Four short upright legs of 40 x 40 x 3 mm steel tube carry the two armrests of a laboratory station. Please design the piece that joins a leg's top to the armrest, a plywood board 18 mm thick and 108 mm wide, centred on the leg.

The user leans on the board's front end with 300 N. That presses the front leg with 375 N and lifts the board off the rear leg with 75 N. Nothing of this joint may break through the board's upper face, as bare forearms lie on it. An isolated table edge runs 59 mm from the leg's axis and must not be touched. We use 240 a year, indoors.

A flat plate on the leg's end spreads the load into the wood. I cut it by laser from 4 mm S235, 80 mm square with 5 mm corners, and weld it to the tube. It reaches 40 mm from the axis, inside the board's edge and clear of the table.

Since nothing may come through the board's top, the screws come from below. Two holes of 4.5 mm, countersunk to 8 mm on the underside, sit at opposite corners, 30 mm from the axis both ways. That is 10 mm outside the tube's faces, so a short screwdriver passes beside the leg. The lift of 75 N is 38 N a screw. A 4 x 16 wood screw leaves 12 mm in the board and cannot break through its 18 mm.

The model, in CadQuery:

```python
"""Leg cap."""

import cadquery as cq

LEG_CAP, LEG_CAP_T, LEG_SCREW = 80, 4, 30
CLEAR = {2: 2.4, 3: 3.4, 4: 4.5, 5: 5.5, 6: 6.6}

LEG_SCREWS = [(-LEG_SCREW, -LEG_SCREW), (LEG_SCREW, LEG_SCREW)]

result = (
    cq.Workplane("XY")
    .box(LEG_CAP, LEG_CAP, LEG_CAP_T, centered=(True, True, False))
    .edges("|Z")
    .fillet(5)
    .copyWorkplane(cq.Workplane("YX"))
    .pushPoints(LEG_SCREWS)
    .cskHole(CLEAR[4], 8, 90)
)
```
